Design the fixed base of a drone's open, air-cooled outrunner motor; 600 are needed a year. Heights count from its underside, which sits on the arm. Two M3 screws, 12.5 mm each side of the axis, rise 5 mm into it. It holds two 4 × 9 × 4 mm ball bearings, at 0 to 4 mm and 15 to 19 mm, and a wound stator of 12 mm bore between 8 and 16 mm. The windings hang down to 5.9 mm, and the rotor, 44 mm across, turns from 7 mm upward. Three 2.3 mm leads must leave sideways under the rotor, at 45 degrees to the line of the screws. The propeller pulls up with 11 N and the stator reacts with 0.20 N m.

Bearings and stator must share one axis, so base and column are one piece, turned from aluminium bar, with vents, lead slot and threads milled afterwards.

The disc is 43 mm across and 5 mm thick. That gives the screws their full 5 mm of thread and stays 0.9 mm under the windings. The column is 11.96 mm for a bonded fit in the stator, which rests on a 14 mm step at 8 mm. Bearing seats are 9.03 mm, to take retaining compound. The 8 mm bore between them leaves a shoulder at each seat, and the lower one takes the propeller's pull.

Four windows let air through to the windings. The 6 mm spokes between them carry four M3 threads on a 25 mm circle; any opposite pair fits the arm. A slot 8 mm wide and 2.8 mm deep takes the leads from a window out under the rim.

The model, in OpenSCAD:

```openscad
// Motor base.

$fn = 128;
eps = 0.01;

M3 = 3;
MOTOR_PCD = 25;
BASE_D = 43;
BASE_T = 5;
BASE_CHAMFER = 0.5;
BASE_WINDOW = [8, 20, 3];  // window: from, to, half a spoke
LEAD_SLOT = 8;
LEAD_SLOT_H = 2.8;
STEP_D = 14;
COLUMN_D = 11.96;
COLUMN_H = 19;
COLUMN_BORE = 8;
BEARING_W = 4;
SEAT_BORE = 9.03;  // the bearings are bonded in with retaining compound
LEAD_IN = 0.3;
STATOR_Z = 8;
WINDOW_R = 1.6;

// One of count openings between two circles and parallel-sided spokes, about +x.
module window(inner, outer, spoke, count) {
    offset(r = WINDOW_R) offset(delta = -WINDOW_R)
        difference() {
            circle(outer);
            circle(inner);
            for (side = [1, -1])
                rotate(side * 180 / count)
                    translate([0, side * (outer - spoke)])
                        square([4 * outer, 2 * outer], center = true);
        }
}

// Half of a turned piece, from its corners [radius, z].
BASE_OUTSIDE = [
    [BASE_D / 2 - BASE_CHAMFER, 0],
    [BASE_D / 2, BASE_CHAMFER],
    [BASE_D / 2, BASE_T - BASE_CHAMFER],
    [BASE_D / 2 - BASE_CHAMFER, BASE_T],
    [STEP_D / 2, BASE_T],
    [STEP_D / 2, STATOR_Z],
    [COLUMN_D / 2, STATOR_Z],
    [COLUMN_D / 2, COLUMN_H - LEAD_IN],
    [COLUMN_D / 2 - LEAD_IN, COLUMN_H]
];
BEARING_SEAT = [
    [SEAT_BORE / 2 + LEAD_IN, 0],
    [SEAT_BORE / 2, LEAD_IN],
    [SEAT_BORE / 2, BEARING_W],
    [COLUMN_BORE / 2, BEARING_W]
];

// The notch that takes a motor's leads from a window out under the rim.
module lead_slot() {
    translate([BASE_D / 2 - 1, 0])
        hull()
            for (side = [1, -1])
                translate([side * LEAD_SLOT / 2, 0])
                    circle(d = LEAD_SLOT);
}

difference() {
    rotate_extrude()
        polygon(concat(
            BASE_OUTSIDE,
            [for (p = BEARING_SEAT) [p[0], COLUMN_H - p[1]]],
            [for (i = [len(BEARING_SEAT) - 1 : -1 : 0]) BEARING_SEAT[i]]
        ));

    for (a = [0 : 90 : 270])
        rotate(a)
            translate([0, 0, -eps])
                linear_extrude(BASE_T + 2 * eps)
                    window(BASE_WINDOW[0], BASE_WINDOW[1], BASE_WINDOW[2], 4);

    translate([0, 0, -eps])
        linear_extrude(LEAD_SLOT_H + eps)
            lead_slot();

    for (a = [45 : 90 : 315])
        rotate(a)
            translate([MOTOR_PCD / 2, 0, -eps])
                cylinder(d = M3, h = BASE_T + 2 * eps);
}
```
